A duct hangs from ceiling rods, and this bracket joins a rod to the outer face of a wall. The datum is the wall's top edge and outer face.

A slot for M6 slot nuts (6.4 mm mouth) runs 23.5 mm below the edge. At the wall's ends the two screws stand 25 mm either side of the bracket's middle. At mid-wall they stand 28 mm either side, and a 2 mm plate lies under the bracket from 12 mm down. There a box also stands 20 mm out from the wall, starting 40 mm down; the rod has to pass it.

Rods are M10 or 3/8-16 UNC and need a few millimetres of adjustment. Nothing but rod and nut may rise above the wall's edge, because a seal meets the ceiling there. Keep within 100 mm of the wall. The worst load is 603 N on one bracket. We need 3,000 a year, all alike.

The closer the rod is to the wall, the less the bracket bends. The box sets the limit. A slot 17 × 11 mm, centred 29 mm from the bracket's back, takes both rods. At its inner end an M10 rod still clears the box by 2.5 mm.

The part is an angle of 4 mm S235 steel, 100 mm wide, laser cut, bent, tumbled and powder coated. The flange reaches 88 mm, or 90 mm from the wall over the plate. The legs come down 38 mm and stop 2 mm above the box.

A 20 mm notch divides the legs and runs on through the bend, leaving 80 mm of width. With the rod at its outermost, 33 mm, the stress is 603 × 31 / (80 × 4² / 6) = 88 MPa, against 235 MPa yield.

Each leg has a slot 12 × 6.6 mm centred 26.5 mm from the middle, which suits both screw spacings.

The model, in FreeCAD:

```python
"""Hanger, drawn upside down. Its flange points along +y with its top on z = 0; its two legs point along +z."""

import FreeCAD as App
import Part
from FreeCAD import Vector

FACE = 72
SLOT_PITCH = 25
SLOT_1 = (FACE - SLOT_PITCH) / 2
M6_CLEAR = 6.6
PLATE = 4
SPLICE_SCREW = 28
HANGER_W, HANGER_OUT, HANGER_LEG, HANGER_NOTCH, HANGER_R = 100, 88, 38, 20, 3
HANGER_SCREW = 25
HANGER_SLOT = 12
HANGER_SLOTS = (HANGER_SCREW + SPLICE_SCREW) / 2  # the slots suit both screw spacings
NOTCH_END = 14  # the notch runs on through the bend
ROD_AT, ROD_SLOT = 29, (17, 11)  # takes a 3/8-16 UNC or M10 ceiling rod, as near the wall as the box allows
SIGNS = (-1, 1)
X_AXIS, Z_AXIS = Vector(1, 0, 0), Vector(0, 0, 1)


def edges_at(shape, *middles):
    """The edges of the shape that have their middles at the given points."""
    return [e for e in shape.Edges if any((e.CenterOfMass - m).Length < 1e-3 for m in middles)]


def angle_stock(leg_y, leg_z, thickness, length):
    """A length of bent angle along x, about its middle, with its outer corner on the x axis."""
    profile = [
        (0, 0),
        (leg_y, 0),
        (leg_y, thickness),
        (thickness, thickness),
        (thickness, leg_z),
        (0, leg_z),
        (0, 0),
    ]
    wire = Part.makePolygon([Vector(-length / 2, y, z) for y, z in profile])
    angle = Part.Face(wire).extrude(Vector(length, 0, 0))
    angle = angle.makeFillet(thickness, edges_at(angle, Vector(0, thickness, thickness)))
    return angle.makeFillet(2 * thickness, edges_at(angle, Vector(0, 0, 0)))


def slot(length, width, height):
    """A round-ended slot along x, centred on the origin and rising from z = 0."""
    r = width / 2
    c = length / 2 - r
    outline = [
        Part.LineSegment(Vector(-c, -r, 0), Vector(c, -r, 0)),
        Part.Arc(Vector(c, -r, 0), Vector(c + r, 0, 0), Vector(c, r, 0)),
        Part.LineSegment(Vector(c, r, 0), Vector(-c, r, 0)),
        Part.Arc(Vector(-c, r, 0), Vector(-c - r, 0, 0), Vector(-c, -r, 0)),
    ]
    wire = Part.Wire([g.toShape() for g in outline])
    return Part.Face(wire).extrude(Vector(0, 0, height))


stock = angle_stock(HANGER_OUT, HANGER_LEG, PLATE, HANGER_W)

notch = slot(2 * NOTCH_END, HANGER_NOTCH, HANGER_LEG).rotated(Vector(), Z_AXIS, 90)
rod_slot = slot(*ROD_SLOT, HANGER_LEG).rotated(Vector(), Z_AXIS, 90).translated(Vector(0, ROD_AT, 0))
screw_slot = slot(HANGER_SLOT, M6_CLEAR, PLATE).rotated(Vector(), X_AXIS, -90)
screw_slots = [screw_slot.translated(Vector(s * HANGER_SLOTS, 0, SLOT_1)) for s in SIGNS]

flange_corners = [Vector(s * HANGER_W / 2, HANGER_OUT, PLATE / 2) for s in SIGNS]
leg_corners = [Vector(s * w / 2, PLATE / 2, HANGER_LEG) for s in SIGNS for w in (HANGER_W, HANGER_NOTCH)]

result = stock.makeFillet(HANGER_R, edges_at(stock, *flange_corners))
for cutter in [notch, rod_slot] + screw_slots:
    result = result.cut(cutter)
result = result.makeFillet(HANGER_R, edges_at(result, *leg_corners))
Part.show(result)
```
